- Job: cover a servo motor's encoder and carry the box where its two leads enter.
- Datum: joint face of the bearing shield, on the shaft axis; mm, back positive, y up.
- Shield: register 74 JS7, 5.3 deep; O-ring 71 × 1.5; 80 square outline with cut-back corners; M2.5 threads at (21.5, 35.5) and every 90° round.
- Encoder inside: 54.6 across up to 27.6; screw heads at radius 21 up to 30.
- Lead box: needs a flat seat 34 wide at y = 38, from 9 to 31. Its four M2.5 screws stand at x ±13, at 14.5 and 25.5, and reach 3.8 below the seat.
- The box's seal has an opening 16.6 × 12.1, centred at 22.75; wires pass there, and crimps are pushed in by hand.
- The leads run forward from the box at y = 43.2, 6 across.
- IP65, about 105 °C inside. Yearly need: 50,000.

The cap needs a sealed round joint and a flat seat on its side. Die-cast A380 gives both in one shot, with a slide for the side opening. After painting, only the spigot and joint face are turned, and the threads are tapped in a jig.

The body is about 75 mm across with walls near 3.5 mm and a 3 mm end. Inside it reaches 36 mm back, 6 mm past the encoder's screw heads. A square flange 3 mm thick carries the four countersunk M2.5 holes, outside the O-ring.

The lead seat stands at 38 mm, just above the round wall, so metal is thick beneath it. The four threads are 5.2 mm deep and blind, with at least 1 mm left under them; a through hole would open the sealed space. A ramp joins the square flange to the seat. The opening matches the seal's, with rounded corners and 3° of draft for the slide.

The model, in OpenSCAD:

```openscad
/* Encoder cap. z runs back along the shaft axis and y is up; the shield's joint face, the brief's zero, lies at z = 106. */

$fn = 96;
eps = 0.01;

FRAME = 80;
SHIELD_END = 106;
SQUARE_END = 109;
CAP_END = 145;
FLAT_HALF = 25.5;  // the corners are cut back to clear the screws that mount the motor on its machine
NOOK_R = 8.5;
BORE = 74;
SPIGOT_L = 5;  // of the spigot that enters the shield's register
SPIGOT_WALL = 3;
SPIGOT_PLAY = 0.03;
GLAND_D = 71.7;
GLAND_W = 2;
GLAND_FROM = 1.5;
STOCK = 0.5;  // machining stock on die castings
LEAD_IN = 0.5;  // chamfer at fits
CAP_D = 75;
CAP_WALL = 3;
CAP_SCREW_AT = [21.5, 35.5];
CAP_EAR_T = SQUARE_END - SHIELD_END;
SUNK_HEAD = 5.6;  // seat of an ISO 10642 M2.5 screw
SUNK_HOLE = 2.8;
PAD_TOP = 38;  // the lead cover's seat on the cap
PAD_RAMP = 3;
BOX_FROM = 115;
BOX_W = 34;
BOX_L = 22;
BOX_SCREW_X = 13;
BOX_SCREW_IN = 5.5;
BOX_TAP = 5.2;
BOX_SCREWS = [for (side = [-1, 1], y = [BOX_SCREW_IN, BOX_L - BOX_SCREW_IN]) [side * BOX_SCREW_X, BOX_FROM + y]];
WINDOW_W = 16;  // under the lead cover
WINDOW_FROM = 123;
WINDOW_TO = 134.5;

SPIGOT_IN = BORE / 2 - SPIGOT_WALL;
SPIGOT_CAST = BORE / 2 + STOCK;
CAP_PARTING = SHIELD_END - STOCK;


function arc(centre, r, from, to, steps = 24) =
    [for (i = [0:steps]) let (a = from + (to - from) * i / steps) centre + r * [cos(a), sin(a)]];

// Rounds the top corner (r, z) of a section whose wall leans in by draft.
function blend(r, z, radius, draft) =
    arc([r - radius * (1 - sin(draft)) / cos(draft), z - radius], radius, draft, 90);

function pinwheel(p) = [[p.x, p.y], [-p.y, p.x], [-p.x, -p.y], [p.y, -p.x]];


// A solid of revolution about z, from its corners: [radius, z].
module turned(section) {
    rotate_extrude($fn = 240) polygon(section);
}


// The square of housing and rear shield, with its corners cut back; inset moves every side inwards.
function body_outline(inset = 0, edge_r = 1.5) =
    let (
        side = FRAME / 2 - edge_r,
        flat = FLAT_HALF - edge_r,
        nook = FLAT_HALF + NOOK_R,
        corner = concat(
            arc([side, flat], edge_r - inset, 0, 90, 12),
            arc([nook, nook], NOOK_R + inset, 270, 180),
            arc([flat, side], edge_r - inset, 0, 90, 12)
        )
    )
    [for (quarter = [0:3]) for (p = corner) pinwheel(p)[quarter]];


module body_square(height, taper) {
    low = body_outline();
    high = body_outline(height * tan(taper));
    n = len(low);
    polyhedron(
        points = concat([for (p = low) [p.x, p.y, 0]], [for (p = high) [p.x, p.y, height]]),
        faces = concat(
            [[for (i = [0:n - 1]) i]],
            [[for (i = [n - 1:-1:0]) n + i]],
            [for (i = [0:n - 1]) [i, n + i, n + (i + 1) % n]],
            [for (i = [0:n - 1]) [i, n + (i + 1) % n, (i + 1) % n]]
        )
    );
}


// What the lathe takes off round the spigot.
module spigot_cut() {
    r = (BORE - SPIGOT_PLAY) / 2;
    bed = GLAND_D / 2;
    section = [
        [FRAME, 0], [r, 0], [r, GLAND_FROM], [bed, GLAND_FROM],
        [bed, GLAND_FROM + GLAND_W], [r, GLAND_FROM + GLAND_W],
        [r, SPIGOT_L - LEAD_IN], [r - LEAD_IN, SPIGOT_L],
        [r - LEAD_IN, SPIGOT_L + 1], [FRAME, SPIGOT_L + 1]
    ];
    turned([for (p = section) [p.x, SHIELD_END - p.y]]);
}


module lead_window() {
    depth = 11;
    r = 2.5;
    x = (WINDOW_W + 0.6) / 2 - r;
    z = (WINDOW_TO - WINDOW_FROM + 0.6) / 2 - r;
    translate([0, PAD_TOP + 1, (WINDOW_FROM + WINDOW_TO) / 2])
        rotate([90, 0, 0])
            hull()
                for (i = [-1, 1], j = [-1, 1])
                    translate([i * x, j * z, 0])
                        cylinder(h = depth, r1 = r, r2 = r - depth * tan(3));
}


module cap_room() {
    low = SHIELD_END - SPIGOT_L;
    high = CAP_END - CAP_WALL;
    turned(concat(
        [[0, low - eps], [SPIGOT_IN + 0.2, low - eps], [SPIGOT_IN + 0.2, low]],
        blend(SPIGOT_IN - 0.7, high, 2, atan(0.9 / (high - low))),
        [[0, high]]
    ));
}


module cap_shell() {
    r = CAP_D / 2 + 0.2;
    taper = 1.2;
    turned(concat(
        [[0, CAP_PARTING], [r, CAP_PARTING]],
        blend(r - (CAP_END - CAP_PARTING) * tan(taper), CAP_END, 4, taper),
        [[0, CAP_END]]
    ));
}


// pad of the lead cover
module cover_pad() {
    size = [BOX_W + 1.2, 10];
    height = BOX_FROM + BOX_L + 0.3 - SQUARE_END;
    inset = height * tan(1);
    difference() {
        translate([0, PAD_TOP - 3, SQUARE_END])
            linear_extrude(height = height, scale = [1 - 2 * inset / size.x, 1 - 2 * inset / size.y])
                square(size, center = true);
        // a ramp leads down to it from the square
        rotate([90, 0, 90])
            linear_extrude(height = 2 * BOX_W, center = true)
                polygon([
                    [FRAME / 2 - 0.5, SQUARE_END], [FRAME / 2 - 0.5, SQUARE_END - 1],
                    [FRAME, SQUARE_END - 1], [FRAME, CAP_END],
                    [PAD_TOP, CAP_END], [PAD_TOP, SQUARE_END + PAD_RAMP]
                ]);
    }
}


module cap_casting() {
    difference() {
        union() {
            cap_shell();
            translate([0, 0, CAP_PARTING]) body_square(CAP_EAR_T + STOCK, 1);
            cover_pad();
            turned([
                [0, SHIELD_END - SPIGOT_L], [SPIGOT_CAST, SHIELD_END - SPIGOT_L],
                [SPIGOT_CAST + 0.15, CAP_PARTING + eps], [0, CAP_PARTING + eps]
            ]);
        }
        lead_window();
        cap_room();
    }
}


module sunk_hole() {
    translate([0, 0, -CAP_EAR_T - eps])
        cylinder(h = CAP_EAR_T + 2 * eps, d = SUNK_HOLE);
    translate([0, 0, -SUNK_HEAD / 2])
        cylinder(h = SUNK_HEAD / 2 + eps, r1 = 0, r2 = SUNK_HEAD / 2 + eps);
}


difference() {
    cap_casting();
    spigot_cut();
    for (p = pinwheel(CAP_SCREW_AT))
        translate([p.x, p.y, SQUARE_END]) sunk_hole();
    for (p = BOX_SCREWS)
        translate([p.x, PAD_TOP + eps, p.y])
            rotate([90, 0, 0])
                cylinder(h = BOX_TAP + eps, r = 1.25);  // M2.5
}
```
